We need the floor of a racing quadcopter's electronics bay, 300 a year. It clamps four arms against a similar plate below, which shares the load. Datum: plate centre, x forward, y left.

- Arm roots: centres (±65.1, ±23.9), each with four M3 screws, 12.5 mm along the arm by 11 across. The arms point outwards, leaning 13° away from the middle.
- Standoffs, M3: (±30, ±17) and (±91, ±14).
- Board stack: M3 on a 30.5 mm square.
- Buzzer, 9.6 mm across, glued down at (-17, -26).
- On the centre line, the regulator is to be tied down at x = 35 and the main leads at x = -51.
- Upright camera plate at x = 91, with a tab 6 x 1.5 mm.
- Wires pass down to lights at (-2, ±18) and (-86, 0).

Each motor lifts with 10 N, 82 mm ahead of or behind the centre. Used outdoors, dry, with crashes.

The plate is drilled and routed from 1.2 mm 7075-T6 sheet. Two motors at one end bend the middle with 20 × 82 = 1,640 N mm. If the two plates share this without helping each other, the section through the light slots sees 6 × 820 / (43.6 × 1.2²) = 78 MPa, far below yield.

The outline follows the screws. It is about 71 mm wide over the arm roots and 50 mm at the waist, which leaves 6.4 mm of metal outside the middle standoff holes. A 10.6 mm round lobe, blended at 2 mm, carries the buzzer's whole foot beyond the waist.

Slots of 10 x 3.2 mm straddle the centre line; those at x = 35 and -51 take the cable ties. The middle pair of the six edge slots passes the side lights' wires, and a 5 mm hole the tail light's. The camera tab's slot is 1.7 mm wide, 0.2 mm over the tab.

The model, in CadQuery:

```python
"""Middle plate."""

import math
import cadquery as cq

MOTOR_X, MOTOR_Y = 82, 97
SWEEP, ARM_REACH = 13, 75  # the arms lean away from the middle; root screws to motor axis
CORNERS = {"front left": (1, 1), "front right": (1, -1), "rear right": (-1, -1), "rear left": (-1, 1)}
M3_CLEAR = 3.2
PLATE_T = 1.2
PLATE_TIP, PLATE_WAIST, PLATE_LOBE = 101, 25, 36
PLATE_QUARTER = [(PLATE_TIP, 0, 20), (96, 31, 10), (57, PLATE_LOBE, 3), (52, PLATE_WAIST, 9)]  # x, y, corner radius
EDGE_SLOT_L, EDGE_SLOT_Y, EDGE_SLOT_PITCH = 19, 18, 44
TIE_SLOT_L, TIE_SLOT_Y, TIE_SLOT_XS = 10, 5.8, (35, 51)
TAIL_HOLE_X, TAIL_HOLE_D = -86, 5  # for the tail light's wires
MID_POST, END_POST = (30, 17), (91, 14)
STACK = 30.5  # the standard 30.5 mm M3 board pattern
ROOT_ALONG, ROOT_ACROSS = 12.5, 11
CAMERA_PLATE_T = 1.5
CAMERA_TAB_W = 6
TAB_PLAY = 0.2
BUZZER_AT = (-17, -26)
BUZZER_LOBE_D, BUZZER_BLEND = 10.6, 2  # the middle plate carries the buzzer's whole foot
ROOT_X = MOTOR_X - ARM_REACH * math.sin(math.radians(SWEEP))
ROOT_Y = MOTOR_Y - ARM_REACH * math.cos(math.radians(SWEEP))
ARM_PLACES = [
    cq.Location((a * ROOT_X, b * ROOT_Y, 0), (0, 0, 1), b * (90 - a * SWEEP)) for a, b in CORNERS.values()
]
ROOT_HOLES = [(a * ROOT_ALONG / 2, b * ROOT_ACROSS / 2) for a, b in CORNERS.values()]
ARM_BOLTS = [(arm * cq.Location((x, y, 0))).toTuple()[0][:2] for arm in ARM_PLACES for x, y in ROOT_HOLES]
POSTS = [(a * x, b * y) for x, y in (MID_POST, END_POST) for a, b in CORNERS.values()]
STACK_HOLES = [(a * STACK / 2, b * STACK / 2) for a, b in CORNERS.values()]
TIE_SLOTS = [(a * x, b * TIE_SLOT_Y) for x in TIE_SLOT_XS for a, b in CORNERS.values()]


def rounded_plate(corners):
    """A plate through corners (x, y, radius)."""
    body = cq.Workplane("XY").polyline([c[:2] for c in corners]).close().extrude(PLATE_T)
    for x, y, radius in corners:
        if radius:
            body = body.edges(cq.selectors.NearestToPointSelector((x, y, PLATE_T / 2))).fillet(radius)
    return body


def mirrored(half):
    """Corners on the +y side, then their images on the -y side."""
    return half + [(x, -y, r) for x, y, r in reversed(half) if y]


plate = rounded_plate(mirrored(PLATE_QUARTER + [(-x, y, r) for x, y, r in reversed(PLATE_QUARTER)]))

buzzer_lobe = (
    cq.Workplane(cq.Plane(origin=(*BUZZER_AT, 0), xDir=(0, 1, 0), normal=(0, 0, 1)))
    .circle(BUZZER_LOBE_D / 2)
    .extrude(PLATE_T)
)
plate = (
    plate.union(buzzer_lobe)
    .edges("|Z")
    .filter(
        lambda e: abs(e.Center().y + PLATE_WAIST) < 0.01 and abs(e.Center().x - BUZZER_AT[0]) < BUZZER_LOBE_D
    )
    .fillet(BUZZER_BLEND)
)

result = (
    plate.pushPoints(ARM_BOLTS + POSTS + STACK_HOLES)
    .circle(M3_CLEAR / 2)
    .cutBlind(PLATE_T)
    .rarray(EDGE_SLOT_PITCH, 2 * EDGE_SLOT_Y, 3, 2)
    .slot2D(EDGE_SLOT_L, M3_CLEAR)
    .cutBlind(PLATE_T)
    .pushPoints(TIE_SLOTS)
    .slot2D(TIE_SLOT_L, M3_CLEAR)
    .cutBlind(PLATE_T)
    .pushPoints([(END_POST[0], 0)])
    .slot2D(CAMERA_TAB_W + CAMERA_PLATE_T + TAB_PLAY, CAMERA_PLATE_T + TAB_PLAY, 90)
    .cutBlind(PLATE_T)
    .pushPoints([(TAIL_HOLE_X, 0)])
    .circle(TAIL_HOLE_D / 2)
    .cutBlind(PLATE_T)
)
```
